- Housing for the keypad on top of a robotic mower, and seat for its emergency-stop bar. Sun and rain; 20,000 a year.
- Datum: x forward from the drive axle, y from the middle, z up from the cover's flat top.
- Cover: four 3.5 mm screws from below at (−9, ±45) and (128, ±28). A foam seal fills 1.2 mm under the rim.
- Keypad: a silicone mat, x 3 to 98, y ±43 in its window, top at z 30.5. Under the ceiling, at z 26, its edge stands out 2 mm more all round. A circuit board squeezes its edge from below. The board's upper face is at z 17.6, with 2.9 mm screws at (−5, 0), (−7, ±28), (28, ±47), (62, ±45.3), (100, ±37) and (105, 0).
- Stop bar: two 15 mm springs at (−39, ±30) stand at z 4.2. A 7 mm post inside each swings as the bar tilts 5°, and washers underneath hold it.
- Loads: a 200 N blow on the bar, which lands at z 4.2. Ribs of the cover stand at z 1, at y 0 and ±16.

The console is in full sun and carries many fixing points, so it is an ASA moulding with 2.5 mm walls. It draws straight up, and the core forms the keypad window.

Ten small bosses hang from the ceiling for the keypad's board. They follow the mat closely all round, because the board is what squeezes its sealing edge. Four longer bosses reach down to the cover itself and so fix the 1.2 mm gap for the foam.

Round the window the top swells into a collar that ends 0.4 mm below the mat's top. Ahead of x 104 the top falls by 4.3°.

At the rear a 3 mm shelf runs out under the stop bar. A blow presses it onto the cover's ribs, 0.2 mm below, so it need not carry 200 N as a cantilever. Two collars, 4 mm high, centre the springs. Their 8.4 mm holes let the posts swing clear, yet are small enough for 10 mm washers to hold the bar.

The model, in CadQuery:

```python
"""Console. The cover's flat top, z 0 in the brief, lies at z 180 here."""

from math import cos, radians, tan
import cadquery as cq

FINE = 0.6  # degrees: ribs, bores and guides
PILOT_D = 2.7
SMALL_BOSS_D = 6.5
SMALL_PILOT_D = 2.3
BOARD_T = 1.6
SEAL_SET = 1.2
PEDESTAL_Z = 180
CONSOLE = [(-20, -56, 4), (75, -54, 300), (150, -44, 20), (162, 0, 90), (150, 44, 20), (75, 54, 300), (-20, 56, 4)]
CONSOLE_Z, CONSOLE_TOP, CONSOLE_WALL, CONSOLE_BEVEL = PEDESTAL_Z + SEAL_SET, 208.5, 2.5, 3
CONSOLE_BROW_X, CONSOLE_FALL = 104, 4.3  # from here the top falls toward the nose, by so many degrees
CONSOLE_SCREWS = [(-9, -45), (-9, 45), (128, -28), (128, 28)]
KEYPAD = [(3, -43, 8), (72, -39, 24), (98, -22, 10), (98, 22, 10), (72, 39, 24), (3, 43, 8)]
KEYPAD_TOP = 210.5
COLLAR_W, COLLAR_Z = 4.5, KEYPAD_TOP - 0.4  # the console swells up round the keypad
SHELF_X, SHELF_Y, SHELF_Z = -49, 38.5, CONSOLE_Z + 3
STOP_POSTS, STOP_POST_D = [(-39, -30), (-39, 30)], 7
STOP_SPRING_D = 15
KEY_Z = 196
KEY_SCREWS = [(-5, 0), *((x, s * y) for x, y in ((-7, 28), (28, 47), (62, 45.3), (100, 37)) for s in (-1, 1)), (105, 0)]  # close all round, as the board backs the keypad's seal


def lean(height, draft):
    return abs(height) * tan(radians(draft))


def corner_ways(corners):
    """Each corner with the directions in which the outline reaches and leaves it."""
    points = [cq.Vector(*c[:2]) for c in corners]
    return [(p, (p - points[k - 1]).normalized(), (points[(k + 1) % len(points)] - p).normalized()) for k, p in enumerate(points)]


def sketch(corners, at=0, grow=0, plane="XY"):
    """An anticlockwise outline with rounded corners, moved outward all round, on a plane's offset."""
    path = cq.Workplane(plane).workplane(offset=at)
    for k, (corner, (p, a, b)) in enumerate(zip(corners, corner_ways(corners))):
        p = p + cq.Vector(a.y + b.y, -a.x - b.x) * (grow / (1 + a.dot(b)))
        r = max(corner[2] + grow, 0.4) if len(corner) > 2 else 0
        half = a.getAngle(b) / 2
        start = p - a * (r * tan(half))
        path = path.lineTo(start.x, start.y) if k else path.moveTo(start.x, start.y)
        if r:
            middle = p + (b - a).normalized() * (r * (1 / cos(half) - 1))
            end = p + b * (r * tan(half))
            path = path.threePointArc((middle.x, middle.y), (end.x, end.y))
    return path.close().val()


def loft(*outlines):
    return cq.Workplane(obj=cq.Solid.makeLoft(list(outlines), True))


def drafted(corners, start, end, draft, grow=0):
    """Extrudes an outline from start to end; it narrows by the draft."""
    return loft(sketch(corners, start, grow), sketch(corners, end, grow - lean(end - start, draft)))


def pins(points, root, tip, d, draft=FINE):
    """Round bosses, d across at the tip and wider at the root."""
    high = abs(tip - root)
    pin = cq.Solid.makeCone(d / 2 + lean(high, draft), d / 2, high, cq.Vector(0, 0, 0), cq.Vector(0, 0, 1 if tip > root else -1))
    return cq.Workplane("XY", origin=(0, 0, root)).pushPoints(points).eachpoint(lambda loc: pin.moved(loc), True)


def holes(points, mouth, floor, d, draft=FINE):
    """Cored holes, d across at the floor."""
    return pins(points, mouth, floor, d, draft)


def pilots(points, mouth, floor, d=PILOT_D):
    """Pilot holes for thread-forming screws, with a lead-in."""
    bores = holes(points, mouth, floor, d + 0.1 - 2 * lean(mouth - floor, FINE))
    return bores.add(holes(points, mouth, mouth + (0.6 if floor > mouth else -0.6), d - 0.1, 45))


def body(wall):
    edge = CONSOLE_TOP - CONSOLE_BEVEL - wall / 2
    slim = -wall - lean(edge - CONSOLE_Z, 1.5)
    top = slim - CONSOLE_BEVEL + wall / 2
    walls = loft(sketch(CONSOLE, CONSOLE_Z, -wall), sketch(CONSOLE, edge, slim), sketch(CONSOLE, CONSOLE_TOP - wall, top))
    return walls.intersect(loft(*(sketch(CONSOLE, -wall - down, top + down, brow) for down in (0, 45))))  # the bevel follows the fall


ceiling = CONSOLE_TOP - CONSOLE_WALL
brow = cq.Plane(
    cq.Location((CONSOLE_BROW_X, 0, CONSOLE_TOP))
    * cq.Location((0, 0, 0), (0, 1, 0), CONSOLE_FALL)
    * cq.Location((-CONSOLE_BROW_X, 0, 0))
)
shelf = [(-18, SHELF_Y), (SHELF_X, SHELF_Y, 6), (SHELF_X, -SHELF_Y, 6), (-18, -SHELF_Y)]

result = (
    body(0)
    .union(loft(sketch(KEYPAD, CONSOLE_TOP, COLLAR_W), sketch(KEYPAD, COLLAR_Z, 1.2)))
    .union(drafted(shelf, CONSOLE_Z, SHELF_Z, 2))  # the shelf under the STOP bar
    .cut(body(CONSOLE_WALL))
    .cut(drafted(KEYPAD, ceiling, COLLAR_Z, 3, 0.2))
    .union(pins(STOP_POSTS, SHELF_Z, SHELF_Z + 4, STOP_SPRING_D - 2.8, 2))  # the springs stand round these
    .cut(holes([(x - 0.3, y) for x, y in STOP_POSTS], SHELF_Z + 4, CONSOLE_Z, STOP_POST_D + 1.4))  # the posts swing clear, and guide nothing
    .union(pins(CONSOLE_SCREWS[:2], ceiling + 1, PEDESTAL_Z, 7.4))
    .union(pins(CONSOLE_SCREWS[2:], ceiling - 0.5, PEDESTAL_Z, 7.4))
    .cut(pilots(CONSOLE_SCREWS[:2], PEDESTAL_Z, ceiling))
    .cut(pilots(CONSOLE_SCREWS[2:], PEDESTAL_Z, ceiling - 2))
    .union(pins(KEY_SCREWS, ceiling + 1, KEY_Z + BOARD_T, SMALL_BOSS_D))
    .cut(pilots(KEY_SCREWS, KEY_Z + BOARD_T, ceiling + 0.3, SMALL_PILOT_D))
)
```
